An optical disc mould closes on two rings, which also bring its halves into line. Wanted: the ring of the nozzle half, 40 a year. z 0 is the closing face; sizes are in mm from the mould's axis.
- The other ring has a raised taper, 170 across at z 0, 5.5 high, narrowing by 10° a side. It must seat without play as the faces meet.
- Die plate at z 27: M8 threads at (±94.5, ±38), 8 mm dowels at (-55, 80) and (55, -80).
- Cavity mirror, 149.996 across, z 10 to 22, centred with 0.004 play.
- Guide pillars, 40 across, pass at (100, 70) and (-103, -70).
- Moulding gas has to escape sideways while the mould is shut.
- Air at 5 bar, connected on top, is to blow dust off the taper before it seats.
- Clamp force 300 kN, every 5 s, at up to 120 °C.

This ring receives the other's taper, holds the mirror, and lets gas out and air in. It is turned from a forged H13 ring, then hardened and ground, since its seat is struck every 5 s.

The tapered recess is 6.5 mm deep against a 5.5 mm taper. The flat faces therefore stop the mould, and a 1 mm gap stays open over the taper's crest. Gas crosses that gap to a window in each side, 32 mm wide and 6 deep, which reaches 0.5 mm past the crest. With the windows cut, about 9,000 mm² of face carries the clamp force, or 33 N/mm².

Behind the recess the bore steps in to 150 mm for the mirror. A 3.5 mm air outlet opens in that step, so it blows straight at the incoming taper. It is fed by a 3 mm drilling from a port in the top flat; a second port and outlet are spare.

Reliefs of 24 mm radius clear the pillars by at least 4 mm.

CAD program (FreeCAD, mm):

```python
"""Fixed outer ring."""

import FreeCAD as App
import Part
from FreeCAD import Vector
from math import radians, sqrt, tan

FRONT = Vector(0, 0, 1)
REAR = Vector(0, 0, -1)
TOP = Vector(0, 1, 0)
THREADS = {"M4": (4, 0.7, 3.3), "M5": (5, 0.8, 4.2), "M6": (6, 1, 5), "M8": (8, 1.25, 6.8), "M8x1": (8, 1, 7),
           "M10": (10, 1.5, 8.5), "M12": (12, 1.75, 10.2), "M16": (16, 2, 14), "M20x1.5": (20, 1.5, 18.5),
           "M30x1.5": (30, 1.5, 28.5), "R1/8": (9.73, 0.907, 8.8), "R1/4": (13.16, 1.337, 11.8), "R3/8": (16.66, 1.337, 15)}


def corners(u, v):
    return [(u, v), (-u, v), (-u, -v), (u, -v)]


def level(points, z):
    return [(u, v, z) for u, v in points]


def tapped(name, side, places, thread, length, **more):
    _, pitch, core = THREADS[thread]
    return dict(name=name, side=side, places=places, d=core, depth=round(length + 2.5 * pitch),
                thread=thread, tapped=length, **more)


def eye(name, side, places, thread, length):
    """A thread for an eyebolt, countersunk at its mouth."""
    return tapped(name, side, places, thread, length, csink=THREADS[thread][0] + 1.5)


def port(name, side, places, thread):
    return tapped(name, side, places, thread, 11, flat=True)


RING_END = 100
HALF = 95
DIE_T = 81
INTER_T = 29
RING_T = 27
INTER_W = DIE_T
RING_W = INTER_W + INTER_T
PARTING_W = RING_W + RING_T
RING_D, RELIEF_R, WINDOW = 224, 24, (32, 6, 3)
TAPER_D, TAPER_H, TAPER_SLOPE = 170, 5.5, 2 * tan(radians(10))  # centring taper
MIRROR_D = 150
EDGE = 0.4
TAPER_PORT = (35, HALF, 154)
SPARE_PORT = (-30, HALF, 156)
TAPER_AIR_V = 73.5
GUIDE_U = 100
GUIDE_V = 70
RING_SCREWS = corners(94.5, 38)
RING_DOWELS = corners(55, 80)[1::2]
RING_CBORE = (14, 9)
DOWEL_HOLE = (8, 10.8)


def local(w, *points):
    """Points of the mould's frame, as seen from a piece that starts at w."""
    return [(u, v, z - w) for u, v, z in points]


FIXED_RING_HOLES = [
    dict(name="ring screws", side=REAR, places=level(RING_SCREWS, 0), d=8.5, depth=RING_T, cbore=RING_CBORE),
    dict(name="dowels", side=FRONT, places=level(RING_DOWELS, RING_T), d=DOWEL_HOLE[0], depth=DOWEL_HOLE[1], reamed=True),
    # Air blows dust off the centring taper as the mould shuts, and sweeps the melt's gas out by the windows
    dict(name="taper air outlets", side=REAR, places=[(p[0], TAPER_AIR_V, TAPER_H + 1) for p in (TAPER_PORT, SPARE_PORT)],
         d=3.5, depth=15),
    port("taper air port", TOP, local(PARTING_W, TAPER_PORT), "R1/4"),
    tapped("spare port", TOP, local(PARTING_W, SPARE_PORT), "R1/8", 13, cbore=(11, 2), flat=True),
    dict(name="taper air feeds", side=TOP, places=local(PARTING_W, TAPER_PORT, SPARE_PORT), d=3, depth=HALF - TAPER_AIR_V),
    eye("lifting thread", TOP, [(0, HALF, 18.5)], "M10", 11)]


def drill(shape, rows):
    """Cuts holes into a shape."""
    for hole in rows:
        inward = hole["side"] * -1
        r, depth = hole["d"] / 2, hole["depth"]
        for point in hole["places"]:
            mouth = Vector(*point)
            shape = shape.cut(Part.makeCylinder(r, depth, mouth, inward))
            if not hole.get("flat"):
                shape = shape.cut(Part.makeCone(r, 0, r * tan(radians(20)), mouth + inward * depth, inward))
            if hole.get("thread"):
                shape = shape.cut(Part.makeCylinder(THREADS[hole["thread"]][0] / 2, hole["tapped"], mouth, inward))
            if hole.get("cbore"):
                shape = shape.cut(Part.makeCylinder(hole["cbore"][0] / 2, hole["cbore"][1], mouth, inward))
            if hole.get("csink"):
                shape = shape.cut(Part.makeCone(hole["csink"] / 2, 0, hole["csink"] / 2, mouth, inward))
    return shape


def turned_ring():
    """The turned piece. The mirror's square edge is chamfered, the others stay sharp."""
    seat = TAPER_H + 1
    section = [(RING_D / 2, 0), (RING_D / 2, RING_T), (MIRROR_D / 2, RING_T),
               (MIRROR_D / 2, seat + EDGE), (MIRROR_D / 2 + EDGE, seat),
               ((TAPER_D - seat * TAPER_SLOPE) / 2, seat), (TAPER_D / 2, 0)]
    profile = Part.makePolygon([Vector(r, 0, z) for r, z in section + section[:1]])
    return Part.Face(profile).revolve(Vector(0, 0, 0), Vector(0, 0, 1), 360)


def ring_outline():
    """A rectangle with its corners relieved around the guides."""
    middle = RELIEF_R * sqrt(0.5)
    starts = [Vector(*p) for p in level(corners(RING_END, GUIDE_V - RELIEF_R), 0)]
    middles = [Vector(*p) for p in level(corners(GUIDE_U - middle, GUIDE_V - middle), 0)]
    bends = [Vector(*p) for p in level(corners(GUIDE_U - RELIEF_R, GUIDE_V), 0)]
    ends = [Vector(*p) for p in level(corners(GUIDE_U - RELIEF_R, HALF), 0)]
    arcs = [Part.Arc(*points).toShape() for points in zip(starts, middles, bends)]
    flanks = [Part.makeLine(*points) for points in zip(bends, ends)]
    return Part.Face(Part.Wire([
        arcs[0], flanks[0], Part.makeLine(ends[0], ends[1]),
        flanks[1], arcs[1], Part.makeLine(starts[1], starts[2]),
        arcs[2], flanks[2], Part.makeLine(ends[2], ends[3]),
        flanks[3], arcs[3], Part.makeLine(starts[3], starts[0])]))


width, depth, radius = WINDOW
ring = turned_ring().common(ring_outline().extrude(Vector(0, 0, RING_T)))

# gas leaves by a window in each side of the parting face
window = Part.makeBox(2 * RING_END, width, 2 * depth, Vector(-RING_END, -width / 2, -depth))
window = window.makeFillet(radius, [e for e in window.Edges if e.BoundBox.XLength > RING_END])
ring = ring.cut(window)

ring = drill(ring, FIXED_RING_HOLES)

result = ring.removeSplitter()
Part.show(result)
```
